This is the positive electrode of a protein blotter. Wet papers, 200 x 200 mm and centred on it, are pressed onto its top face at up to 5 kPa. It carries 1 A at 25 V in salty buffer with methanol, and must not shed metal into the papers.

It lies on a flat acrylic seat. Eight retainers stand round it: their 5 mm heels are centred on lines 111 mm from the plate's centre, and their flanges, 9.4 mm across, overhang the seat by 1 mm in height. A 6 mm terminal stud with a 7.5 mm flange leaves the underside at (-81, -95) mm from the centre. The seat and retainers grow and shrink between 4 and 40 °C. We need 300 a year.

A positive electrode in salt solution oxidises, and stainless steel would dissolve into the papers. The plate is therefore titanium grade 2 with a platinum coat, which keeps the surface conducting.

It is laser cut from 1 mm sheet, the height under the retainer flanges. The outline is 216 mm square. That gives 8 mm beyond the papers on each side, a 1.7 mm lap under each flange, and 0.5 mm to each heel. Acrylic moves about 0.5 mm more than titanium over this width from 4 to 40 °C, so the plate is not pinched.

There are no holes. The terminal stud is titanium too and is welded to the back before coating, so the working face stays whole. The corners have a 1 mm radius.

The part in OpenSCAD (millimetres):

```openscad
// Anode plate: the positive electrode.

$fn = 96;

plate_w = 216;
plate_r = 1;
plate_t = 1;

module rounded_square(w, r) {
    offset(r = r)
        square(w - 2 * r, center = true);
}

linear_extrude(height = plate_t)
    rounded_square(plate_w, plate_r);
```
